- A carriage wheel runs on top of a 12 mm aramid rope. This part lies under the rope, so that the rope can't get out of the wheel's groove.
- Datum: the wheel's axle, measuring downward. The rope's axis is at 81 mm and the wheel's rim at 82.5 mm.
- It turns on a fixed steel pin of 10 mm, whose axis is at 97 mm.
- Along the pin there are 49 mm between two fixed faces.
- In normal running it must not touch the rope. When the rope whips it takes short touches at up to 19.5 m/s. If the other guide rope breaks, it may take 800 N.
- It must not chafe the rope, and nobody will grease it.
- Eight a year, outdoors.

Two gaps set the diameter. At 16 mm the roller's top is at 89 mm, 2 mm below the rope, so it stands still in normal running. From there to the wheel's rim is 6.5 mm, about half a rope's diameter, and the rope can't slip through.

Acetal runs dry on a steel pin and is kind to the rope's fibres. The part is turned from bar. A 10.3 mm bore leaves it free on the pin, with a wall of 2.85 mm. Under 800 N, spread over a rope's width, the bore sees 800 / (10.3 x 12) = 6.5 MPa.

A length of 48 mm fills the space between the faces but for 1 mm of play, so there is no bare pin beside it for the rope to rub on. Small chamfers take the sharp edges off both ends.

The part in CadQuery (millimetres):

```python
"""Keeper roller, drawn along its own axis, z, with one end at z = 0. In place that axis lies level, 97 mm below the wheel's axle."""

import cadquery as cq

EYE_BOLTS_X = (389, 448)
EYE_W = 12
KEEPER_X = 503
ROLLER_L = KEEPER_X - EYE_BOLTS_X[1] - EYE_W / 2 - 1

result = (
    cq.Workplane("XY")
    .circle(8)
    .circle(5.15)
    .extrude(ROLLER_L)
    .faces("<Z or >Z")
    .edges(cq.selectors.RadiusNthSelector(-1))
    .chamfer(0.5)
    .faces("<Z or >Z")
    .edges(cq.selectors.RadiusNthSelector(0))
    .chamfer(0.3)
)
```
